An orchard mower has two cutters side by side, each a rotating bar with a free-swinging blade at both ends. The blade cuts grass and must fold back when it meets a stone or root. Design that blade; 800 a year are needed.

- The bar turns at 3,200 rpm, clockwise from above. The blade's pivot is 180 mm from the spindle's axis.
- The pivot is a steel bush 25 mm in diameter. The bar above it and a flange below leave 5.5 mm of height.
- The tip must reach at least 244 mm from the spindle, so that the two strips overlap, and at most 255 mm, to clear the skirt.
- The blade must be able to swing right round. On the inward side a washer round the spindle leaves 154 mm from the pivot.
- The lowest plane of the blade sets the cutting height.
- It must be possible to sharpen it.

Stones wear and chip the edge, so the blade is cut from 450 HB wear plate. The laser cuts the profile, and one long edge is then ground.

The plate is 4.76 mm thick and leaves 0.7 mm of play in the 5.5 mm space. The blade is 92 × 50 mm. Its tip lies 66 mm beyond the pivot and 25 mm to the side, which puts it 247 mm from the spindle. Folded inward, it reaches 71 mm from the pivot and clears the washer.

The edge is ground from above at 25 degrees, so it cuts at the blade's lowest plane. A 0.5 mm land keeps it from chipping.

At speed the 0.136 kg blade pulls 3.1 kN. The weakest section, beside the 25.4 mm hole, has 98 mm² and sees 32 MPa. The hole has 0.4 mm of clearance, so the blade swings freely. The back corners are rounded, 18 mm at the heel and 8 mm at the tip.

CAD program (CadQuery, mm):

```python
"""Swinging blade."""

from math import radians, tan
import cadquery as cq

PLATE = 4.76
BEVEL = 25
LAND = 0.5
SWING_EDGE = (-26, 66, -25)
BLADE_BUSH_D = 25


def cutting_edge(start, end, side):
    """The wedge that is ground off the top of an edge which faces -y."""
    return (
        cq.Workplane("YZ")
        .workplane(offset=start - 1)
        .polyline([
            (side - 1, LAND - tan(radians(BEVEL))),
            (side + 20, LAND + 20 * tan(radians(BEVEL))),
            (side - 1, 12),
        ])
        .close()
        .extrude(end - start + 2)
    )


def swing_blade_blank():
    start, end, side = SWING_EDGE
    return (
        cq.Workplane("XY")
        .box(end - start, -2 * side, PLATE, centered=False)
        .translate((start, side, 0))
        .edges("|Z and >X and >Y")
        .fillet(8)
        .edges("|Z and <X and >Y")
        .fillet(18)
        .faces(">Z")
        .workplane(origin=(0, 0, 0))
        .hole(BLADE_BUSH_D + 0.4)
    )


blade = swing_blade_blank().cut(cutting_edge(*SWING_EDGE))

result = blade
```
